On a crawler's camera head, this piece joins the head's box to the upper end of the guiding arm. From the box's front face (x = 0, aft) and the camera's roll axis (z = 0, up), the box's top lies at z 46, 80 wide and 42 long, and offers M4 screws from below at x 9 and 28, 34.5 to each side, which stand 8 out of it. The arm pivots at x 70, z 56 on an 8 mm axle 82 long with 19 mm caps on its ends; the arm is 56 wide over its bushes, has a 10 mm end radius and swings from 1 to 70 degrees below level, aft of the pivot. With the camera jammed it pulls or pushes with about 1,000 N. Nothing may rise above z 68, sewage wets it all, and 200 are needed a year.

The pivot lies 28 mm behind the box, so the piece is a thick plate with two ears. It is milled from 6061-T6 and anodised, 20 high and 82 wide.

A slot 56.4 wide starts at x 50 and leaves ears of 12.8 mm. The arm's rounded end clears the slot's floor by 10 mm, and the arm can swing down between the ears. The ears end in a 10 mm radius round the axle, and their flat sides take the caps.

The screws come from below into blind M4 threads, so the top has no holes that collect dirt. An upward pull of 940 N at the pivot tries to tip the plate about its front edge. The rear screws then take 940 × 70 × 28/(2 × (9² + 28²)) = 1,060 N each, which a stainless M4 bears. The upper side edges are chamfered 9 and run out before the ears, where full width is needed.

The part in build123d (millimetres):

```python
"""Carrier top."""

from math import acos, radians, sin, tan
from build123d import *

SIDES = (-1, 1)
UP = (0, 0, 1)
DOWN = (0, 0, -1)
PITCH = {2: 0.4, 2.5: 0.45, 3: 0.5, 4: 0.7, 5: 0.8, 6: 1, 8: 1.25}
DRILL_POINT = 140
RUN_OUT = 2  # pitches that a blind hole is drilled past its tap
LEAD_IN = 0.5
LINK_FOOT, ARM_FOOT = (46, 111), (97, 150)
BRACKET_IN = 28.2
HEAD_PIN = (19, 17)
HEAD_PIVOT = (HEAD_PIN[0] + ARM_FOOT[0] - LINK_FOOT[0], HEAD_PIN[1] + ARM_FOOT[1] - LINK_FOOT[1])
CARRIER_HIGH = 46
TOP_Y = 41
TOP_T = 20
TOP_CHAMFER, TOP_CHAMFER_END = 9.5, 38
TOP_SCREWS = [(x, s * 34.5) for s in SIDES for x in (9, 28)]


def tapped_end(d, face, deep, way=-1, run_out=RUN_OUT):
    """Corners of a tapped hole on the axis, from its mouth to the drill's point."""
    core, floor = d - PITCH[d], deep + run_out * PITCH[d]
    return [(d, face), (d, face + way * deep), (core, face + way * deep), (core, face + way * floor), (0, face + way * (floor + core / 2 / tan(radians(DRILL_POINT / 2))))]


def chamfered(section):
    """The half section as (radius, z) points, its chamfers cut."""
    points, out = [Vector(c[0] / 2, c[1]) for c in section], []
    for k, (p, corner) in enumerate(zip(points, section)):
        ends = [p + (points[j % len(points)] - p).normalized() * corner[2] for j in (k - 1, k + 1)] if len(corner) > 2 else [p]
        out += [(round(q.X, 4), round(q.Y, 4)) for q in ends]
    return out


def revolved(section):
    return Solid.revolve(Face(Wire.make_polygon([(r, 0, z) for r, z in chamfered(section)])), 360, Axis.Z)


def outline(*corners):
    """A face through corners (x, y) or (x, y, radius)."""
    points, edges, ends = [Vector(*c[:2]) for c in corners], [], []
    for k, (p, corner) in enumerate(zip(points, corners)):
        a, b = [(points[j % len(points)] - p).normalized() for j in (k - 1, k + 1)]
        radius, half = corner[2] if len(corner) > 2 else 0, acos(max(-1, min(1, a.dot(b)))) / 2
        reach = radius / tan(half)
        ends.append((p + a * reach, p + (a + b).normalized() * (radius / sin(half) - radius), p + b * reach) if radius else (p, None, p))
    for (start, middle, end), following in zip(ends, ends[1:] + ends[:1]):
        edges += [Edge.make_three_point_arc(start, middle, end)] if middle else []
        edges += [Edge.make_line(end, following[0])] if (following[0] - end).length > 1e-6 else []
    face = Face(Wire(edges))
    return face if face.normal_at().Z > 0 else -face


def oblong(x0, x1, y0, y1, radius=0):
    return outline((x0, y0, radius), (x1, y0, radius), (x1, y1, radius), (x0, y1, radius))


def prism(face, axis, start, end, mode=Mode.ADD):
    """Extrudes a face along an axis. Its two coordinates are (x, y) for "z", (x, z) for "y" and (y, z) for "x"."""
    plane, way = {"x": (Plane.YZ.offset(start), (1, 0, 0)), "y": (Plane.XZ.offset(-start), (0, 1, 0)), "z": (Plane.XY.offset(start), UP)}[axis]
    extrude(plane * face, amount=end - start, dir=way, mode=mode)


def cut(face, axis, start, end):
    prism(face, axis, start, end, Mode.SUBTRACT)


def at(point, way=UP, x=None):
    return Plane(origin=point, z_dir=way, x_dir=x).location


def bores(points, way, section):
    """Cuts a turned section at each point; way looks out of the face."""
    tool = revolved([(0, section[0][1]), *section] + ([(0, section[-1][1])] if section[-1][0] else []))
    add([at(p, way) * tool for p in points], mode=Mode.SUBTRACT)


def seats(points, way, d, deep, lead=LEAD_IN):
    bores(points, way, [(d + 2 * lead, 0), (d, -lead), (d, -deep)])


def tapped(points, way, d, deep, run_out=RUN_OUT):
    bores(points, way, tapped_end(d, 0, deep, run_out=run_out))


x, z = HEAD_PIVOT
top, half = CARRIER_HIGH + TOP_T, TOP_T / 2
with BuildPart() as plate:
    prism(outline((0, CARRIER_HIGH), (x + half, CARRIER_HIGH, half), (x + half, top, half), (0, top)), "y", -TOP_Y, TOP_Y)
    cut(oblong(x - 20, x + 20, -BRACKET_IN, BRACKET_IN, 3.5), "z", CARRIER_HIGH, top)
    for s in SIDES:
        y = s * (TOP_Y + 0.5)
        cut(outline((y, top - TOP_CHAMFER), (y, top), (y - s * TOP_CHAMFER, top)), "x", 0, TOP_CHAMFER_END)
        bores([(TOP_CHAMFER_END, y, top)], UP, [(2 * TOP_CHAMFER, 0), (0, -TOP_CHAMFER)])
        seats([(x, s * TOP_Y, z)], (0, s, 0), 8, TOP_Y - BRACKET_IN, 0.3)
    tapped([(u, v, CARRIER_HIGH) for u, v in TOP_SCREWS], DOWN, 4, 9.2)

result = plate.part
```
